One rack carries 96 sample tubes; 100,000 a year. Datum: bench, footprint centre, y to the rear.
- Base: ANSI/SLAS 1, 127.76 x 85.48 mm; 8 x 12 places at 9 mm.
- Tube: 8.1 mm barrel, tapering to 7.85 mm at the shoulder; 45° shoulder, 6.6 mm across at z 5.8 when seated; under it eight 0.7 mm ribs out to 7.6 mm; 6.2 mm foot, read from below. Must not turn at 70 N mm.
- Lid: inside 123.9 x 81.7 mm at bench level, 1° draft, long walls 0.5 mm further in over the middle 43.4 mm. Lower edge z 14, falling to 3.65 between y -2 and 30. Ear bearings 4.65 mm at y 37, z 10.2.
- Latch tongues: 6 mm wide, x 59.35 to 61.35, hooked inward to 58.1, hook top z 14.85; locked y -19.2, free y -24.7; 35 N upward each.
- Stacks on a 125.2 x 83 mm lid roof.
- Nitrogen vapour; ethanol wipes.

The rack must locate 96 tubes, stop them turning and stay open underneath, so it is a grid of square cells inside a skirt, injection moulded in PP. A flared mouth leads each tube in. Just below it the cells are 8.25 mm wide, and they narrow downward at 0.5°, which leaves 0.75 mm walls there and about 1 mm at the bottom.

A key stands in the middle of each cell wall. Opposite keys are 6.6 mm apart at 5.8 mm height, where they meet the shoulder. Their 55° points steer the ribs to either side.

The ledge follows the lid's edge, and hollow 4.4 mm pins carry its ears. Each latch slot is wide at the front to pass the hook and narrow behind to hold it. There the deck is 1.6 mm thick with two ribs below: 35 N at 0.9 mm from the ribs gives about 16 MPa. The grid ends 1 mm above the bench, so the skirt drops over the lid below.

CAD program (FreeCAD, mm):

```python
"""Rack."""

import FreeCAD as App
import Part
from FreeCAD import Vector
from math import atan2, copysign, cos, radians, sin, tan

WALL, INSIDE_R = 1.3, 0.4
DRAFT, FINE_DRAFT = 1, 0.5
SLOPE, FINE_SLOPE = tan(radians(DRAFT)), tan(radians(FINE_DRAFT))
GAP, PLAY = 0.25, 0.1  # room between rack and lid; behind a latch
POINT = 55  # slope of the chisel points on the keys
BASE_L, BASE_W, BASE_R = 127.76, 85.48, 3.18  # ANSI/SLAS 1 footprint
COLUMNS, ROWS, PITCH = 12, 8, 9  # ANSI/SLAS 4, 96 places
DECK_Z, LEDGE_Z, FLANGE_Z = 16.7, 14, 3.4
SWEEP_Y, SWEEP_R = (-2, 30), (80, 30)  # where the ledge falls to the rear flange
BAND_WAIST, BAND_R, BAND_STEP, BASE_STEP = 34, 220, 0.5, 0.1  # sunken band round the middle
GRID_Z, GRID_WALL, POST_D = 1, 0.75, 2.4
CELL_FLARE, CELL_FLARE_H = 20, 0.6  # angle and depth of each cell's lead-in
POST_Z, KEY_W, SEAT_Z = 2.3, 0.9, 5.8  # each post rises as a pointed key, which seats the tube
KEY_R = (PITCH - POST_D) / 2
SIDE_RIB, END_RIB, END_RIB_Y = 0.8, 1.6, (0, 2 * PITCH)
PAD_D, PAD_X, PAD_Y = 4, 5 * PITCH, 3 * PITCH
PIN_Y, PIN_Z, PIN_D, PIN_BORE = 37, 10.2, 4.4, 2
LIP_T, LIP_RIB, LIP_RIB_H, LIP_RIB_X, LIP_RIB_Y = 1.6, 1.2, 4, 57.7, (-20.2, -17.2)  # the deck is thicker and ribbed over each hook
LID_L, LID_W, LID_R, LID_Z, LID_EDGE = 126.5, 84.3, 2.5, 37.5, 0.8
DECK_L, DECK_W = LID_L - 2 * (WALL + GAP), LID_W - 2 * (WALL + 2 * GAP)
POCKET_X = 58
LATCH_Y, STROKE = -19.2, 5.5
TONGUE_W, TONGUE_T, TONGUE_X = 6, 2, 3.35
SHANK_X = TONGUE_X - TONGUE_T
KEYHOLE_ROOM = 0.8  # round the tongue, for its play and the swing of the lid
PLACES = [((c - (COLUMNS - 1) / 2) * PITCH, (r - (ROWS - 1) / 2) * PITCH) for r in range(ROWS) for c in range(COLUMNS)]
X_AXIS, Z_AXIS = Vector(1, 0, 0), Vector(0, 0, 1)


def rectangle(length, width, z, corner=0):
    """The outline of a rectangle at height z, centred on the z axis, with its corners rounded if asked."""
    x, y = length / 2 - corner, width / 2 - corner
    if not corner:
        return Part.makePolygon([Vector(x, y, z), Vector(-x, y, z), Vector(-x, -y, z), Vector(x, -y, z), Vector(x, y, z)])
    arcs = [
        Part.makeCircle(corner, Vector(cx, cy, z), Z_AXIS, start, start + 90)
        for cx, cy, start in ((x, y, 0), (-x, y, 90), (-x, -y, 180), (x, -y, 270))
    ]
    edges = []
    for arc, following in zip(arcs, arcs[1:] + arcs[:1]):
        edges += [arc, Part.makeLine(arc.Vertexes[-1].Point, following.Vertexes[0].Point)]
    return Part.Wire(edges)


def drafted(length, width, z, rise, angle, corner=0):
    """A rectangle run from height z by rise, narrowing on its way (widening, if the angle is negative)."""
    inset = abs(rise) * tan(radians(angle))
    start = rectangle(length, width, z, corner)
    end = rectangle(length - 2 * inset, width - 2 * inset, z + rise, corner - inset if corner else 0)
    return Part.makeLoft([start, end], True, True)


def pointed_rib(width, length, r, z, reach):
    """A rib that reaches outward from radius r and runs from height z by length (downward, if negative).

    Its end at z is a chisel point, whose edge rises outward at 45 degrees.
    """
    point, root = copysign(width / 2 * tan(radians(POINT)), length), width / 2 + abs(length) * SLOPE
    up = Vector(SLOPE, 0, 1)
    up.normalize()
    outline = [(0, 0), (width / 2, point), (root, length), (-root, length), (-width / 2, point), (0, 0)]
    profile = Part.makePolygon([Vector(r, y, z) + up * h for y, h in outline])
    return Part.Face(profile).extrude(Vector(reach, 0, reach))


def banded_block(length, width, height, corner, step, inset, top_step=0, edge=INSIDE_R, spread=0):
    """A drafted block with the waisted band sunk into it; with an inset, the room inside its wall."""
    top = height - inset - top_step
    middle = drafted(length / 2, width - 2 * (inset + step), 0, top, DRAFT)
    middle = middle.makeFillet(edge, [e for e in middle.Edges if e.CenterOfMass.z > top - edge and e.BoundBox.YLength < edge])

    top = height - inset
    block = drafted(length - 2 * inset, width - 2 * inset, 0, top, DRAFT, max(corner - inset, LID_EDGE))
    block = block.makeFillet(edge, [e for e in block.Edges if e.CenterOfMass.z > top - edge])

    # the band lies between two large cones
    r, x = BAND_R - inset - spread, BAND_WAIST / 2 + BAND_R
    cones = [Part.makeCone(r + height * SLOPE, r, height, Vector(side * x, 0, 0)) for side in (-1, 1)]
    return middle.fuse([block.common(cone) for cone in cones]).removeSplitter()


def under_ledge(front=LEDGE_Z, rear=FLANGE_Z):
    """All that lies below the swept line on which rack and lid meet."""
    fall = atan2(front - rear, SWEEP_Y[1] - SWEEP_Y[0])
    bends = []  # each from its level end to its sloping end
    for y, z, r in (SWEEP_Y[0], front, SWEEP_R[0]), (SWEEP_Y[1], rear, -SWEEP_R[1]):
        centre = Vector(-BASE_L, y - r * tan(fall / 2), z - r)
        bends.append([centre + Vector(0, r * sin(a), r * cos(a)) for a in (0, fall / 2, fall)])
    upper, lower = bends
    around = Part.makePolygon([
        lower[0],
        Vector(-BASE_L, BASE_W, rear),
        Vector(-BASE_L, BASE_W, -BASE_W),
        Vector(-BASE_L, -BASE_W, -BASE_W),
        Vector(-BASE_L, -BASE_W, front),
        upper[0],
    ])
    side = Part.Wire([
        Part.Arc(*upper).toShape(),
        Part.makeLine(upper[-1], lower[-1]),
        Part.Arc(*lower[::-1]).toShape(),
    ] + around.Edges)
    return Part.Face(side).extrude(Vector(2 * BASE_L, 0, 0))


def rack_form(inset=0):
    """Skirt and deck as one solid."""
    skirt = banded_block(BASE_L, BASE_W, DECK_Z, BASE_R, BASE_STEP, inset)
    skirt = skirt.common(under_ledge(LEDGE_Z - inset, FLANGE_Z - inset))
    deck = banded_block(DECK_L, DECK_W, DECK_Z, LID_R - WALL, BAND_STEP, inset, spread=WALL + GAP)  # the lid's band nests in it
    return skirt.fuse(deck).removeSplitter()


def rack_hollow():
    """The room under the rack, between skirt, ribs and grid."""
    root = 2 * (DECK_Z - GRID_Z) * FINE_SLOPE
    ribs = [(COLUMNS * PITCH + SIDE_RIB, ROWS * PITCH + SIDE_RIB, 0, 0)]
    ribs += [(SIDE_RIB, BASE_W, c * PITCH, 0) for c in range(-COLUMNS // 2, COLUMNS // 2 + 1, 2)]
    ribs += [(BASE_L, END_RIB, 0, y) for y in END_RIB_Y]
    solids = [
        drafted(length + root, width + root, DECK_Z, GRID_Z - DECK_Z, FINE_DRAFT).translated(Vector(x, y, 0))
        for length, width, x, y in ribs
    ]
    solids.append(Part.makeBox(DECK_L, 2 * TONGUE_W, LIP_T, Vector(-DECK_L / 2, LATCH_Y - TONGUE_W, DECK_Z - LIP_T)))
    lip_rib = drafted(2 * LIP_RIB_X, LIP_RIB, DECK_Z - WALL, -LIP_RIB_H, FINE_DRAFT)
    solids += [lip_rib.translated(Vector(0, y, 0)) for y in LIP_RIB_Y]
    hollow = rack_form(WALL).cut(solids)

    # the skirt stacks over the lid of another rack
    room = GAP - (LID_Z - GRID_Z) * SLOPE
    stack = drafted(LID_L + 2 * room, LID_W + 2 * room, 0, GRID_Z, DRAFT, LID_R + room)
    return hollow.fuse(stack).removeSplitter()


def keyhole_outline(z, inset=0):
    """The tongue's slot, widened at the front to pass its hook."""
    left = POCKET_X + PLAY - KEYHOLE_ROOM + inset
    shank = POCKET_X + SHANK_X - GAP + inset
    right = POCKET_X + TONGUE_X + KEYHOLE_ROOM - inset
    reach = TONGUE_W / 2 + KEYHOLE_ROOM - inset
    front, step, rear = LATCH_Y - STROKE - reach, LATCH_Y - STROKE + reach, LATCH_Y + reach
    r = KEYHOLE_ROOM + inset
    bend = Part.makeCircle(r, Vector(shank - r, step + r, z), Z_AXIS, 270, 360)
    around = Part.makePolygon([
        Vector(shank, step + r, z),
        Vector(shank, rear, z),
        Vector(right, rear, z),
        Vector(right, front, z),
        Vector(left, front, z),
        Vector(left, step, z),
        Vector(shank - r, step, z),
    ])
    return Part.Wire([bend] + around.Edges)


# round at its foot, and a pointed key above
post = Part.makeBox(PITCH, PITCH, POST_Z, Vector(-PITCH / 2, -PITCH / 2, 0))
post = post.fuse(pointed_rib(KEY_W, -SEAT_Z, KEY_R - GAP, SEAT_Z - GAP, POST_D / 2))
post = post.common(Part.makeCone(POST_D / 2 + SEAT_Z * SLOPE, POST_D / 2 - SEAT_Z * SLOPE, 2 * SEAT_Z, Vector(PITCH / 2, 0, 0)))

# a square cell with a post in the middle of each wall
square = PITCH - GRID_WALL
throat = square - 2 * CELL_FLARE_H * FINE_SLOPE
nest = drafted(square, square, DECK_Z, GRID_Z - DECK_Z, FINE_DRAFT)
nest = nest.fuse(drafted(throat, throat, DECK_Z - CELL_FLARE_H, CELL_FLARE_H, -CELL_FLARE))
nest = nest.cut([post.rotated(Vector(), Z_AXIS, angle) for angle in (0, 90, 180, 270)]).removeSplitter()

keyhole_z = LEDGE_Z - WALL - GAP
keyhole = Part.makeLoft([keyhole_outline(DECK_Z), keyhole_outline(keyhole_z, (DECK_Z - keyhole_z) * SLOPE)], True, True)

# hollow hinge pins, flush with the lid's ears
pin_x = LID_L / 2 - PIN_Z * SLOPE
pin_foot = Vector(pin_x - 2 * WALL, PIN_Y, PIN_Z)
pin = Part.makeCylinder(PIN_D / 2, 2 * WALL, pin_foot, X_AXIS)
pin = pin.cut(Part.makeCylinder(PIN_BORE / 2, 2 * WALL, pin_foot, X_AXIS))
pin = pin.makeChamfer(GAP, [e for e in pin.Edges if e.BoundBox.XMin > pin_x - WALL])

rack = rack_form().fuse([pin, pin.mirror(Vector(), X_AXIS)])
rack = rack.cut([rack_hollow(), keyhole, keyhole.mirror(Vector(), X_AXIS)]).removeSplitter()
rack = rack.cut([nest.translated(Vector(x, y, 0)) for x, y in PLACES])

# a round pad for the rack's code by A1, a square one opposite
round_pad = Part.makeCone(PAD_D / 2, PAD_D / 2 - WALL * SLOPE, WALL, Vector(-PAD_X, PAD_Y, GRID_Z))
square_pad = drafted(PAD_D, PAD_D, GRID_Z, WALL, DRAFT).rotated(Vector(), Z_AXIS, 45).translated(Vector(PAD_X, -PAD_Y, 0))
rack = rack.fuse([round_pad, square_pad]).removeSplitter()

result = rack
Part.show(result)
```
